We need the horizontal member that ties the left and right posts of a machine cabinet and its hood. There are five in each machine, 600 a year.

The posts are 40 mm square slotted profile, with 820 mm between their facing sides. Their slots are 8.2 mm wide at the mouth and 20 mm behind a lip 4.3 mm thick. On the centreline of each joint a 6 mm hole runs through the post for a hex key.

Wall panels arrive with a soft strip 8.2 mm thick that reaches up to 12.5 mm into the member. Floor and roof have folded edges 7.6 mm high that enter by 4 mm. None of these may need screws.

The worst-placed member carries 200 N downward at each of two points, 150 mm from its ends. It stands indoors and is wiped clean.

The panels need a slot along the member, and the posts already have one, so I use the same 40 x 40 mm slotted profile in 6063-T6. It is sawn to 820 mm, and the only other work is a thread in each end.

The profile's core takes M8, tapped 25 mm deep. An M8 x 25 screw has its head in the post's slot and its shank through the 4.3 mm lip. That leaves 20.7 mm in the thread, and the key reaches the head through the 6 mm hole. No bracket gets in the panels' way.

The slots are 8.2 mm wide and 12.5 mm deep, so they take both the strip and the folded edges.

Bending is 200 N x 150 mm = 30 N m. The outer lips alone give a section modulus of about 3,500 mm³, so the stress stays near 9 MPa.

The part in build123d (millimetres):

```python
"""Cross rail."""

from functools import cache
from build123d import *

UP = (0, 0, 1)
BACK = (0, 1, 0)
RIGHT = (1, 0, 0)
SIDES = (-1, 1)
CUT = Mode.SUBTRACT


def seats(way, points, along=None):
    """Places for holes and screws at these points, their z pointing out of the face."""
    return [Plane(origin=p, x_dir=along, z_dir=way).location for p in points]


def sunk(places, depth):
    return [place * Pos(0, 0, -depth) for place in places]


def both(half):
    return (-half, half)


PITCH = {3: 0.5, 4: 0.7, 5: 0.8, 6: 1, 8: 1.25, 10: 1, 12: 1.75}  # thread pitches by size; the M10 is a fine thread
PROFILE, SLOT, LIP, SLOT_DEPTH, CORE = 40, 8.2, 4.3, 12.5, 6.8
HALF = PROFILE / 2
RAIL_THREAD = 25
WIDTH = 900
CROSS = WIDTH - 2 * PROFILE


def rod(d, z, places=(Pos(),), mode=Mode.ADD):
    with Locations(*sunk(places, -sum(z) / 2)):
        Cylinder(d / 2, abs(z[1] - z[0]), mode=mode)


def prism(sketch, axis, span, mode=Mode.ADD):
    """Extrudes a sketch along an axis; it is drawn in y z, x z or x y."""
    plane = {"X": Plane.YZ.offset(span[0]), "Y": Plane.XZ.offset(-span[0]), "Z": Plane.XY.offset(span[0])}[axis]
    extrude(plane * sketch, amount=span[1] - span[0], dir={"X": RIGHT, "Y": BACK, "Z": UP}[axis], mode=mode)


def drill(places, d, depth):
    rod(d, (-depth, 0), places, CUT)


def tap(places, size, depth, blind=True):
    drill(places, size, depth)
    if blind:
        drill(places, round(size - PITCH[size], 1), depth + 2 * PITCH[size])


@cache
def profile_section():
    with BuildSketch() as section:
        RectangleRounded(PROFILE, PROFILE, 2)
        Circle(CORE / 2, mode=CUT)
        half = [(HALF + 1, SLOT / 2), (HALF - LIP, SLOT / 2), (HALF - LIP, 10), (HALF - SLOT_DEPTH + 4, 10), (HALF - SLOT_DEPTH, 6)]
        with PolarLocations(0, 4):
            Polygon(*[(x, -y) for x, y in half[::-1]], *half, align=None, mode=CUT)
        with GridLocations(30, 30, 2, 2):
            RectangleRounded(6, 6, 1, mode=CUT)
    return section.sketch


def profile_ends(way, length):
    return [seats(Vector(way) * s, [Vector(way) * (s * length / 2)])[0] for s in SIDES]


def profile_bar(axis, length, thread=RAIL_THREAD):
    prism(profile_section(), axis, both(length / 2))
    if thread:
        tap(profile_ends({"X": RIGHT, "Y": BACK, "Z": UP}[axis], length), 8, thread, blind=False)


with BuildPart() as part:
    profile_bar("X", CROSS)

result = part.part
```
